Please design the lowest deck of a small two-wheeled balancing robot. It joins both motor mounts to the tower above. Datum: deck centre, x along the axle, front toward -y.

- Motor mounts bolt to the underside with M3 at x = ±38.5 and ±50.5, y = ±16.
- Four M3 posts stand on top at x = ±57.5, y = ±29.
- A battery, 95 x 60 mm, lies centred 1.5 mm above the top face and slides out forward.
- Four 1.2 mm wires rise at each of x = ±21, 2.5 mm apart, centred on y = 31.2. They must not be pinched when the robot falls on its back.
- The tyres' inner faces are at x = ±63.8.

A hand leaning on the robot bends the deck across its middle with about 1.2 N m. Users want two M3 holes near the front edge for sensors. Indoor use, 2,000 a year.

The deck carries bending and screw clamping, so it is 3 mm aluminium 5052, laser-cut and anodised black. At 121 x 64 mm with 3 mm corners it ends 3.3 mm short of each tyre.

The eight mount holes are 3.4 mm, countersunk to 6.8 mm from above. At the inner four, raised M3 pan heads, 2.4 mm high, would foul the battery in its 1.5 mm gap. Across one row of countersinks about 50 mm of width remains: 1,200 N mm over 50 x 3² / 6 = 75 mm³ gives 16 MPa, far below yield.

Two notches in the rear edge, 12 mm wide and 3 mm deep, take the 8.7 mm wide rows of wires. The edge at y = 32 then stands outside the wires, which reach 31.8.

The post holes are 3.2 mm. Two more at x = ±24, y = -28 take the users' sensors. The battery reaches y = -30 and so covers these too: a 2.4 mm pan head or nut on top would stand 0.9 mm too high. Sensors therefore hang below the deck, on M3 screws put in from above with ultra-low heads, 0.8 mm high, and with their nuts underneath. The deck also has two 24 x 3 mm slots and a 90 x 54 mm hole pattern.

CAD program (FreeCAD, mm):

```python
"""Base deck."""

import FreeCAD as App
import Part
from FreeCAD import Vector

SIDES = (-1, 1)  # left, right
M3_CLEAR = 3.4
DECK_L, DECK_W, DECK_T, DECK_R = 121, 64, 3, 3
DECK_HOLE = 3.2
POST_X, POST_Y = 115, 58  # between the corner posts
BOARD_HOLES_X, BOARD_HOLES_Y = 90, 54
STRAP_SLOT_L, STRAP_SLOT_W, STRAP_SLOTS_Y = 24, 3, 54
ACCESSORY_HOLES = [(-24, -28), (24, -28)]  # along the base deck's front edge
NOTCH_R = 1.5
LEAD_NOTCH_W, LEAD_NOTCH_DEPTH = 12, 3  # so that the deck doesn't pinch the motor leads when the robot falls on its back
COUNTERSINK = 6.8
FOOT_HOLES_X, FOOT_HOLES_Y = (50.5, 38.5), 32
PITCH = 2.54
XH_X = 21


def corners(length, width):
    return [(x * length / 2, y * width / 2) for x in SIDES for y in SIDES]


def row(at, count, pitch=PITCH, along=(1, 0)):
    return [(at[0] + along[0] * pitch * (k - (count - 1) / 2), at[1] + along[1] * pitch * (k - (count - 1) / 2)) for k in range(count)]


FOOT_HOLES = [(side * x, y * FOOT_HOLES_Y / 2) for side in SIDES for x in FOOT_HOLES_X for y in SIDES]


def rounded_rectangle(length, width, radius, at=(0, 0)):
    """A face centred on the given point."""
    dx, dy = length / 2 - radius, width / 2 - radius
    arcs = [
        Part.makeCircle(radius, Vector(at[0] + x * dx, at[1] + y * dy, 0), Vector(0, 0, 1), angle, angle + 90)
        for x, y, angle in [(1, 1, 0), (-1, 1, 90), (-1, -1, 180), (1, -1, 270)]
    ]
    edges = []
    for k, arc in enumerate(arcs):
        following = arcs[(k + 1) % 4]
        edges += [arc, Part.makeLine(arc.Vertexes[-1].Point, following.Vertexes[0].Point)]
    return Part.Face(Part.Wire(edges))


def slot(length, width, y):
    """A face along x with round ends, centred on x = 0."""
    r = width / 2
    x = length / 2 - r
    return Part.Face(Part.Wire([
        Part.makeLine(Vector(-x, y - r, 0), Vector(x, y - r, 0)),
        Part.Arc(Vector(x, y - r, 0), Vector(x + r, y, 0), Vector(x, y + r, 0)).toShape(),
        Part.makeLine(Vector(x, y + r, 0), Vector(-x, y + r, 0)),
        Part.Arc(Vector(-x, y + r, 0), Vector(-x - r, y, 0), Vector(-x, y - r, 0)).toShape(),
    ]))


def deck_outline():
    """The plain outline with the post holes and two strap slots."""
    outline = rounded_rectangle(DECK_L, DECK_W, DECK_R)
    openings = [Part.Face(Part.Wire(Part.makeCircle(DECK_HOLE / 2, Vector(x, y, 0)))) for x, y in corners(POST_X, POST_Y)]
    openings += [slot(STRAP_SLOT_L, STRAP_SLOT_W, side * STRAP_SLOTS_Y / 2) for side in SIDES]
    return outline.cut(openings)


def notched_outline():
    """The same with two notches in the rear edge, where the motor leads pass."""
    notches = [rounded_rectangle(LEAD_NOTCH_W, 2 * LEAD_NOTCH_DEPTH, NOTCH_R, at) for at in row((0, DECK_W / 2), 2, 2 * XH_X)]
    return deck_outline().cut(notches)


deck = notched_outline().extrude(Vector(0, 0, DECK_T))
holes = [Part.makeCylinder(DECK_HOLE / 2, DECK_T, Vector(x, y, 0)) for x, y in corners(BOARD_HOLES_X, BOARD_HOLES_Y) + ACCESSORY_HOLES]
for x, y in FOOT_HOLES:
    holes.append(Part.makeCylinder(M3_CLEAR / 2, DECK_T, Vector(x, y, 0)))
    # 90 degree countersink, as deep as its radius
    holes.append(Part.makeCone(0, COUNTERSINK / 2, COUNTERSINK / 2, Vector(x, y, DECK_T - COUNTERSINK / 2)))

result = deck.cut(holes).removeSplitter()
Part.show(result)
```
